Current enters a circuit breaker pole here, and the same part holds the root of the bimetal that senses overload. Positions are (depth, height) in the case. An M5 screw at height 81.7 presses on its front face at depth 24.6 with about 3,500 N, while a cage 9.6 mm wide inside and 9 mm high pulls the wire against its back. The bimetal, 5 mm wide, is brazed under it at height 69.0, from depth 4 to about 11. An M3 set screw at depth 10.2 bears down on it at height 70.2 and must tilt the bimetal by a degree or two, while a pull on the cable must not. The case can grip it between depths 18 and 26 around height 74.2, and has a slot 8.2 mm wide above that, from depth 23.3 to 24.7. It carries 2 A continuously and short-circuit current briefly. We need 900,000 a year.

One strip has to be stiff at the clamp and pliable at the bimetal. It is stamped and bent from 1.2 mm ETP copper, then silver plated, and the difference comes from width alone.

The clamp plate is 8 mm wide, which leaves 0.8 mm at each side inside the cage. Below it a shelf at height 74.2 runs back at full width, where the case grips it and takes the cable's pull.

Behind depth 18.3 the strip narrows to 4 mm and slopes down to the bimetal. Half the width halves the force that the set screw needs to bend it. The neck still has 4.8 mm², so 2 A is only 0.4 A/mm². The part is made so that the pole trips late, and the screw then only has to push one way. All bends have 1 mm inside radius.

The part in CadQuery (millimetres):

```python
"""Upper terminal."""

import math
import cadquery as cq

MODULE = 18
HEIGHT = 90
SIDE = MODULE / 2
SHUTTER_Y = 86.2
SCREW_TIP = 24.6
BEND_R, PLATE_X, SHELF_Y = 1, SCREW_TIP - 0.6, 74.2
THICKNESS, WIDTH = 1.2, 8
NECK_X = 18.3
NECK_W = 4

h = THICKNESS / 2
k = h * math.tan(math.radians(22.5))  # corner shift at the 45 degree bends

inner = [(PLATE_X - h, SHELF_Y + h), (17.2 + k, SHELF_Y - h), (12.6 - k, 69.6 + h)]
outer = [(PLATE_X + h, SHELF_Y - h), (17.2 - k, SHELF_Y + h), (12.6 + k, 69.6 - h)]

blank = (
    cq.Workplane("XY")
    .polyline([
        (PLATE_X + h, SHUTTER_Y), outer[0], inner[1], outer[2], (4, 69.6 - h),
        (4, 69.6 + h), inner[2], outer[1], inner[0], (PLATE_X - h, SHUTTER_Y),
    ])
    .close()
    .extrude(WIDTH / 2, both=True)
)
for corners, radius in ((inner, BEND_R), (outer, BEND_R + THICKNESS)):
    for x, y in corners:
        blank = blank.edges(cq.selectors.NearestToPointSelector((x, y, 0))).fillet(radius)

# Made so that the pole trips late; the calibration screw bends its neck and tilts the bimetal toward tripping
part = blank
for s in (-1, 1):
    part = part.cut(
        cq.Workplane("XY")
        .workplane(offset=s * NECK_W / 2)
        .rect(NECK_X, HEIGHT, centered=False)
        .extrude(s * (SIDE - NECK_W / 2))
    )

result = part
```
